Wanted: a hand knob that locks the tilt of a stage lamp, two to a lamp, 6,000 a year.

- It turns an M8 bolt, ISO 4017, 45 mm long under a hex head 13 mm across flats and 5.3 high. Bolt and knob must never part.
- Datum: the steel washer, 16 mm across, that the knob bears on. The bolt must stand 31 mm out beyond it, to pass the straps and reach its thread.
- The user applies about 2.5 N·m with bare or gloved fingers, which pulls the bolt with some 1,560 N.
- The knob may stand out 45 mm from the washer.
- It is used indoors, next to a warm lamp body, and is slackened and tightened many times a day.

A bar handle gives more leverage than a round knob. At 57 mm long it needs two forces of about 52 N, 48 mm apart, for 2.5 N·m. The bar is 19 mm thick and stands 28 mm out.

PA6-GF30 is moulded over the bolt, so the hex head is locked against turning and pulling out. The head's underside lies 14 mm above the washer face, which leaves 31 mm of the 45 mm shank outside. The head presses on 96 mm² of nylon with 1,560 N, which is 16 MPa; the hub under it is 16 mm across. Nylon creeps a little under that, which the next tightening takes up.

Seven cross grooves give grip and remove thick lumps that would sink. Beside the bolt head they are cut from both sides and leave a 3 mm web lying in the plane of turning, where it is stiffest. Over the head they come from the outside only and leave 2.5 mm of cover. The ends are cored from below. Everything draws along the bolt, so the mould parts through the middle of the handle and needs no slides.

The model, in FreeCAD:

```python
"""Knob."""

from math import cos, radians, sqrt, tan

import FreeCAD as App
import Part
from FreeCAD import Vector

KNOB_L, KNOB_D, KNOB_AT, KNOB_HUB = 57, 19, 18.5, 16
KNOB_GROOVES, KNOB_PITCH, KNOB_GROOVE, KNOB_WEB = 7, 5.4, 2.2, 3
BOLT_L, BOLT_AT, BOLT_AF, BOLT_HEAD = 45, 14, 13, 5.3  # ISO 4017 M8


def drafted(r, height, angle):
    """A pin that stands on z = 0 and narrows upward."""
    return Part.makeCone(r, r - height * tan(radians(angle)), height)


def drafted_bar(x, z, width, length, height, angle):
    """A bar along y that starts at z and widens over its height, which may point down."""
    a = width / 2
    b = a + abs(height) * tan(radians(angle))
    y = -length / 2
    profile = Part.makePolygon([
        Vector(x - a, y, z),
        Vector(x + a, y, z),
        Vector(x + b, y, z + height),
        Vector(x - b, y, z + height),
        Vector(x - a, y, z),
    ])
    return Part.Face(profile).extrude(Vector(0, length, 0))


def knob_bolt():
    shank = Part.makeCylinder(4, BOLT_L, Vector(0, 0, -BOLT_L))
    tip = [e for e in shank.Edges if e.BoundBox.ZMax < 1 - BOLT_L]
    shank = shank.makeChamfer(0.6, tip)
    r = BOLT_AF / cos(radians(30)) / 2
    corners = [Vector(r * cos(radians(60 * i)), r * cos(radians(60 * i - 90)), 0) for i in range(6)]
    head = Part.Face(Part.makePolygon(corners + corners[:1])).extrude(Vector(0, 0, BOLT_HEAD))
    return head.fuse(shank)


def knob_core(x):
    top = KNOB_AT + 4
    core = drafted_bar(x, top, 5, 5, -KNOB_D, 1)
    r = 2.5 + KNOB_D * tan(radians(1))
    end = Part.makeCone(r, 2.5, KNOB_D, Vector(x, 2.5, top - KNOB_D), Vector(0, 0, 1), 180)
    other_end = end.copy()
    other_end.rotate(Vector(x, 0, 0), Vector(0, 0, 1), 180)
    return core.multiFuse([end, other_end]).removeSplitter()


def knob_body():
    r = KNOB_D / 2
    end = KNOB_L / 2 - r
    mid = r * sqrt(0.5)
    left, right = Vector(-end - r, 0, KNOB_AT), Vector(end + r, 0, KNOB_AT)
    top_left, top_right = Vector(-end, r, KNOB_AT), Vector(end, r, KNOB_AT)
    profile = Part.Wire([
        Part.Arc(left, Vector(-end - mid, mid, KNOB_AT), top_left).toShape(),
        Part.LineSegment(top_left, top_right).toShape(),
        Part.Arc(top_right, Vector(end + mid, mid, KNOB_AT), right).toShape(),
        Part.LineSegment(right, left).toShape(),
    ])
    knob = Part.Face(profile).revolve(Vector(0, 0, KNOB_AT), Vector(1, 0, 0), 360)
    knob = knob.fuse(drafted(KNOB_HUB / 2, KNOB_AT, -1.5))
    for k in range(KNOB_GROOVES):
        x = (k - KNOB_GROOVES // 2) * KNOB_PITCH
        over_head = abs(x) < BOLT_AF / 2 + 2
        floors = [(1, BOLT_AT + BOLT_HEAD + 2.5 - KNOB_AT)] if over_head else [(1, KNOB_WEB / 2), (-1, KNOB_WEB / 2)]
        for side, floor in floors:
            z = KNOB_AT + side * floor
            knob = knob.cut(drafted_bar(x, z, KNOB_GROOVE, 2 * KNOB_D, side * KNOB_D / 2, 1.5))
    # the ends are cored
    for side in (-1, 1):
        knob = knob.cut(knob_core(side * (KNOB_L - 12.5) / 2))
    return knob


bolt = knob_bolt()
bolt.translate(Vector(0, 0, BOLT_AT))
result = knob_body().cut(bolt).removeSplitter()
Part.show(result)
```
